A toy hand's palm is dressed with small trim that suggests machinery. One such group is a valve: a little block with a round knob on each side.

What the block has to do:
- Stand on one stud, 4.84 mm across and 1.8 mm high, whose foot is the datum.
- Carry two knobs on opposite sides, on a common horizontal axis. Each has a 4.8 mm socket, is 7.6 mm across, and begins 4 mm from the stud's axis.
- Keep the knobs clear of 1.8 mm studs beside the block, so that it can also stand on a wider plate.
- Offer one more stud on top, at a height that is a multiple of the 3.2 mm plate.
- Fit one 8 x 8 mm cell of the brick grid, apart from its side connections.

It bears only the push of a child's fingers. Volume: 20,000 a year.

Knobs of 3.8 mm radius over studs of 1.8 mm put their axis above 5.6 mm. A side stud of 4.84 mm then reaches above 8.0 mm, so two plates' height is too low and the block becomes 9.6 mm high.

At 5.6 mm itself the knobs' lowest line would lie at 1.8 mm too, and they would touch the studs beside the block. So I set the side studs' axis, and the parting line with it, 0.1 mm higher, at 5.7 mm. The knobs then reach from 1.9 to 9.5 mm, 0.1 mm clear of the studs below and of the block's top face.

Studs on two sides would normally call for side cores. I part the mould at 5.7 mm instead, through the axis of both side studs. Each half then forms half a stud, and the walls taper away from that line, up and down. A mould of two halves is enough, but it must be a precise one. The studs are only 0.04 mm wider than the sockets that grip them, so it has to hold 0.01 mm there, and its halves must meet as closely. From an ordinary mould that holds 0.1 mm, some knobs would fall off and others wouldn't go on.

The body is ABS, 7.8 mm square at the parting line. The socket underneath is 4.8 mm across and leaves 1.4 mm of wall at its thinnest. It narrows upward to a roof of 1.2 mm. The top stud is hollow, with a 3 mm bore that runs into the socket, so no thick lump is left under it. Every stud has a 0.3 mm chamfer to lead the next piece on.

The model, in CadQuery:

```python
"""Stud brick. A 1 x 1 brick with a stud on top and on two sides."""

import math
import cadquery as cq

U = 8                                       # pitch of holes and studs
PLAY = 0.1                                  # each face stands back from the grid by this
DRAFT = 0.6
LEAN = math.tan(math.radians(DRAFT))
PIN_BORE = 3.0
STUD, STUD_H, SOCKET = 4.84, 1.8, 4.8
PLATE_T = 3.2
ROOF = 1.2
LEAD_IN = 0.3                               # chamfer on every stud


def stud(root=0):
    """A stud on z = 0, whose shank goes on down by `root`."""
    return (
        cq.Workplane("XY", origin=(0, 0, -root))
        .circle(STUD / 2)
        .extrude(root + STUD_H)
        .faces(">Z")
        .edges()
        .chamfer(LEAD_IN)
    )


BRICK_H = 3 * PLATE_T
SIDE_STUD = 5.7     # height of the studs on a brick's sides: knobs on them clear the studs below, and the top face, by 0.1


def bore(high):
    return (
        cq.Workplane("XZ")
        .polyline([(0, 0), (SOCKET / 2, 0), (SOCKET / 2 - high * LEAN, high), (0, high)])
        .close()
        .revolve(360, (0, 0, 0), (0, 1, 0))
    )


half = U / 2 - PLAY
waist = cq.Workplane("XY", origin=(0, 0, SIDE_STUD))
upper = waist.rect(2 * half, 2 * half).extrude(BRICK_H - SIDE_STUD, taper=DRAFT)
lower = waist.workplane(invert=True).rect(2 * half, 2 * half).extrude(SIDE_STUD, taper=DRAFT)
brick = upper.union(lower)
for way in (-1, 1):
    brick = brick.union(
        stud(ROOF)
        .rotate((0, 0, 0), (0, 1, 0), way * 90)
        .translate((way * U / 2, 0, SIDE_STUD))
    )

result = (
    brick
    .union(stud().translate((0, 0, BRICK_H)))
    .cut(cq.Workplane("XY", origin=(0, 0, BRICK_H)).circle(PIN_BORE / 2).extrude(STUD_H, both=True))
    .cut(bore(BRICK_H - ROOF))
)
```
